Six temperature probes enter a furnace heater through ports in its round steel jacket. At each port we need a piece that carries the probe's threaded boss and gives its cable a tie point. That makes 900 a year.

The datum is the port's centre on the jacket's surface.

- Jacket: 200 mm outside radius, with a 15 mm port. The piece is centred on the port at assembly and stays there for good.
- Boss: 14 mm outside, 8 mm high, upright over the port. It is tapped M8 x 1 right through once it is in place, and the stem of the probe's fitting passes on into the port.
- Cable tie: 4 mm, 55 mm toward the loading end and 28 mm above the jacket.

The fitting is tightened with a spanner. The jacket reaches about 370 °C in room air. No copper, zinc or paint.

Boss and tie point can share one L-shaped piece: a base over the port and an upright tab for the cable. It is laser-cut from 4 mm stainless 304, folded once and tumbled to take off burrs that could chafe the cable. Bare 304 suits the heat and the ban on paint and zinc, and can be welded to both boss and jacket.

The base is 18 mm wide, which leaves 2 mm on either side of the boss for its weld. It stays flat: at its edges the jacket falls away by only 9² / 400 = 0.2 mm, which the weld bridges. The 9 mm hole clears the M8 tap and the fitting's stem.

From 16 mm in front of the port the strip narrows to 12 mm, as it now carries only the cable. The tab rises to 36 mm. Its 4.5 mm tie hole, 28 mm up, has 3.75 mm of steel on either side.

CAD program (FreeCAD, mm):

```python
"""Probe bracket."""

import math

import FreeCAD as App
import Part
from FreeCAD import Vector

BRACKET_W, BRACKET_FRONT, BRACKET_BACK = 18, 55, 14
BRACKET_T, BRACKET_BEND = 4, 5
TAB_W, TAB_H, TAB_Y, TIE_Z = 12, 36, -16, 28
PORT_D = 9
M4_CLEAR = 4.5
BRACKET_LINE = [(-BRACKET_FRONT, TAB_H), (-BRACKET_FRONT, BRACKET_T / 2), (BRACKET_BACK, BRACKET_T / 2)]


def folded(line, sheet, bend):
    """The section of a folded sheet, from its middle line and inside radius."""
    (front, top), (_, level), (back, _) = line
    half = sheet / 2
    outer = bend + sheet
    # centre of the bend
    cy, cz = front + half + bend, level + half + bend

    def bend_arc(radius):
        d = radius * math.sqrt(0.5)
        return Part.Arc(
            Vector(0, cy - radius, cz), Vector(0, cy - d, cz - d), Vector(0, cy, cz - radius)
        ).toShape()

    upright = Part.makePolygon([
        Vector(0, cy - bend, cz),
        Vector(0, front + half, top),
        Vector(0, front - half, top),
        Vector(0, cy - outer, cz),
    ])
    foot = Part.makePolygon([
        Vector(0, cy, cz - outer),
        Vector(0, back, level - half),
        Vector(0, back, level + half),
        Vector(0, cy, cz - bend),
    ])
    return Part.Face(Part.Wire(upright.Edges + [bend_arc(outer)] + foot.Edges + [bend_arc(bend)]))


section = folded(BRACKET_LINE, BRACKET_T, BRACKET_BEND)
bracket = section.translated(Vector(-BRACKET_W / 2, 0, 0)).extrude(Vector(BRACKET_W, 0, 0))
for x in (-(TAB_W + BRACKET_W) / 2, (TAB_W + BRACKET_W) / 2):
    bracket = bracket.cut(
        Part.makeBox(BRACKET_W, BRACKET_FRONT, TAB_H, Vector(x - BRACKET_W / 2, TAB_Y - BRACKET_FRONT, 0))
    )
bracket = bracket.cut(Part.makeCylinder(PORT_D / 2, BRACKET_T))
# for the tie of the probe's cable
bracket = bracket.cut(
    Part.makeCylinder(M4_CLEAR / 2, 2 * BRACKET_FRONT, Vector(0, 0, TIE_Z), Vector(0, -1, 0))
)

result = bracket.removeSplitter()
Part.show(result)
```
